Design the long edge member of a cutting bed's welded frame. One lies under each guide rail.

Measure along the bed from its middle. The bed panel is 1,770 mm long and 4.76 mm thick, and lies on the member. On the panel stands the rail, 38.1 mm wide, with M5 nuts in the slot in its underside. The panel has 6.6 mm holes on the rail's centre line at 165, 495 and 825 mm to either side; rail and panel are to be held through these from below.

Five aluminium cross members, 38.1 wide and 25.4 high, are welded to the inner side at -590, -120, 96, 566 and 866 mm. The stand's tubes pass beneath, so nothing may hang lower than the cross members. The stand carries the frame at -590 and 566.

A moving gantry presses on the rail with up to 60 N anywhere. 600 a year.

Box section of 38.1 x 25.4 x 3.2 mm matches the rail's width and the cross members' height, so the frame is flush above and below. It is stock: sawn to 1,770 mm, drilled, and powder coated after welding. 6063 welds well.

The screws come from below. Each has a 6.6 mm hole in the upper wall and a 12 mm hole under it in the lower wall, which lets an M5 head of 9.5 mm and its key through. The head then bears on the upper wall only, and does not crush the box. With 1.6 mm of play on the screw, the rails can be set parallel.

The box alone has 33,900 mm⁴. Under 60 N in the middle of the 1,156 mm span it would sag by about 0.8 mm, so it relies on the rail that is screwed to it for stiffness.

The part in build123d (millimetres):

```python
"""Frame member."""

from build123d import *

CLEAR = {2: 2.4, 3: 3.4, 4: 4.5, 5: 5.5, 6: 6.6}
BED_LENGTH = 1770
PANEL_T = 4.76
RAIL = 38.1
RAIL_SCREW_X = [330 * (k - 2.5) for k in range(6)]
FRAME_H, FRAME_WALL, FRAME_R = 25.4, 3.2, 0.5
FRAME_Z = -PANEL_T - FRAME_H
ACCESS_D = 12
UP = (0, 0, 1)
DOWN = (0, 0, -1)
RIGHT = (1, 0, 0)
BACK = (0, 1, 0)
HIGH = (Align.CENTER, Align.CENTER, Align.MAX)


def at(x, y, z, way=UP, x_way=None):
    return Plane((x, y, z), x_way or (BACK if way[0] else RIGHT), way).location


def sunk(places, depth):
    return [place * Pos(0, 0, -depth) for place in places]


RAIL_SCREWS = [at(x, 0, -PANEL_T - FRAME_WALL, DOWN) for x in RAIL_SCREW_X]


def drill(places, d, depth):
    with Locations(*places):
        Cylinder(d / 2, depth, align=HIGH, mode=Mode.SUBTRACT)


def frame_box(plane, length):
    with BuildSketch(plane) as section:
        RectangleRounded(RAIL, FRAME_H, FRAME_R)
        Rectangle(RAIL - 2 * FRAME_WALL, FRAME_H - 2 * FRAME_WALL, mode=Mode.SUBTRACT)
    extrude(section.sketch, length / 2, both=True)


with BuildPart() as member:
    frame_box(Plane((0, 0, FRAME_Z + FRAME_H / 2), BACK, RIGHT), BED_LENGTH)
    drill(RAIL_SCREWS, CLEAR[6], FRAME_WALL)
    drill(sunk(RAIL_SCREWS, FRAME_WALL - FRAME_H), ACCESS_D, FRAME_WALL)      # the screw's way through the lower wall

result = member.part
```
